In a three-axis camera gimbal, this arm links the roll motor behind the camera to the tilt motor beside it. The origin is where the roll and tilt axes cross, with x toward the tilt motor, y to the rear and z up.

A 2 mm plate on the roll motor offers its face at y = 78, and the tilt motor's back is at x = 92. Both have four M3 threads on a 32 mm circle at 45°, round an 8 mm hollow shaft. Leads come through the roll shaft and must reach the tilt motor protected; one leaves upward near x = 36. An encoder outside the arm must reach the tilt shaft's end through a 12 mm opening.

Within 16 mm of the tilt axis's height the camera swings out to 64 mm behind it, and 20 mm above it to 66 mm. About 1 kg hangs on the arm, centred near the origin. Any flexing shows in the picture. We build 300 a year.

Stiffness and a path for the leads point to a closed hollow section. A milled angle would need much bar and leave the leads outside, so the arm is aluminium 6063 box tube, 32 x 12 mm with 1.5 mm walls, bent once through 90° at 36 mm radius. That stretches the outer wall, 6 mm off the middle line, by 6 / 36 = 17%, and hardened T6 tube would crack. So the tube is bought in T4, bent over a mandrel and then aged to T6.

The 12 mm side fits between the roll plate at y = 78 and the swinging camera: the inner face lies at y = 66, 2 mm clear over the tube's height. The 32 mm side stands upright, against the weight. Ten newtons 98 mm away give 980 / 905 mm³ = 1.1 MPa in bending. They also twist the tube, with 980 / (2 x 320 mm² x 1.5 mm) = 1.0 MPa of shear. Together that is about 2 MPa, so strength is ample. Most of the flexing is twist: 980 x 72 / (26,000 MPa x 7,500 mm⁴) = 0.00036 rad, or 0.02°, in each limb. The gimbal levels out this steady lean, and a shake of a tenth of the weight adds only 0.002°.

The tube runs 20 mm past each motor's axis to take the screw circle. The near walls have 3.4 mm screw holes and a 12 mm hole, at the roll motor for the leads and at the tilt motor for the encoder. The tilt motor's leads leave by the tube's open end, 11 mm from the motor's rim. From there they lie bare, which misses the need for protection: the tube's end must be deburred, and a braided sleeve must cover them from just inside the tube to the motor. The far walls have 6.2 mm holes, through which screws and key reach the near wall. A 12 mm hole in the outer wall lets the encoder in, and a 7 mm hole on top lets one lead out.

The part in CadQuery (millimetres):

```python
"""Roll arm."""

import math
import cadquery as cq

CLEAR = {2.5: 2.9, 3: 3.4, 4: 4.5}
PLATE_T = 2
LONG_MOTOR = 38
GIMBAL_PCD = 32
BOX_W, BOX_T, BOX_WALL, BOX_BEND, BOX_END = 32, 12, 1.5, 36, 20  # the arm is bent from box tube, which runs BOX_END past each motor's axis
SHAFT_WAY = 12
KEY_WAY = 6.2
ROLL_WAY = (36, 7)
ROLL_FACE, TILT_FACE = 80, 54
ROLL_CORNER = (TILT_FACE + LONG_MOTOR + BOX_T / 2, ROLL_FACE - PLATE_T - BOX_T / 2)


def polar(radius, angle):
    return radius * math.cos(math.radians(angle)), radius * math.sin(math.radians(angle))


GIMBAL_SCREWS = [polar(GIMBAL_PCD / 2, 45 + 90 * k) for k in range(4)]


def box_arm(corner):
    """Box tube, bent once: along x from one axis to the corner, then along -y to the other."""
    x, y = corner
    middle = (
        cq.Workplane("XY")
        .moveTo(-BOX_END, y)
        .lineTo(x - BOX_BEND, y)
        .tangentArcPoint((x, y - BOX_BEND), relative=False)
        .lineTo(x, -BOX_END)
    )
    section = (
        cq.Sketch()
        .rect(BOX_T, BOX_W)
        .vertices()
        .fillet(BOX_WALL)
        .reset()
        .rect(BOX_T - 2 * BOX_WALL, BOX_W - 2 * BOX_WALL, mode="s")
    )
    return cq.Workplane("YZ", origin=(-BOX_END, y, 0)).placeSketch(section).sweep(middle)


def wall_holes(wall, d, points=((0, 0),)):
    """Cutters for holes through one wall of the tube."""
    return wall.pushPoints(list(points)).circle(d / 2).extrude(BOX_WALL + 0.5, both=True)


def motor_holes(near):
    """Holes in a box arm for the motor on that face: screws and shaft in the near wall, the key's ways in the far one."""
    far = near.workplane(offset=-BOX_T)
    return (
        wall_holes(near, SHAFT_WAY)
        .union(wall_holes(near, CLEAR[3], GIMBAL_SCREWS))
        .union(wall_holes(far, KEY_WAY, GIMBAL_SCREWS))
    )


arm = (
    box_arm(ROLL_CORNER)
    .cut(motor_holes(cq.Workplane("ZX", origin=(0, ROLL_FACE - PLATE_T, 0))))
    .cut(motor_holes(cq.Workplane("ZY", origin=(ROLL_CORNER[0] - BOX_T / 2, 0, 0))))
    .cut(wall_holes(cq.Workplane("YZ", origin=(ROLL_CORNER[0] + BOX_T / 2, 0, 0)), SHAFT_WAY))
    .cut(wall_holes(cq.Workplane("XY", origin=(ROLL_WAY[0], ROLL_CORNER[1], BOX_W / 2)), ROLL_WAY[1]))
)

result = arm
```
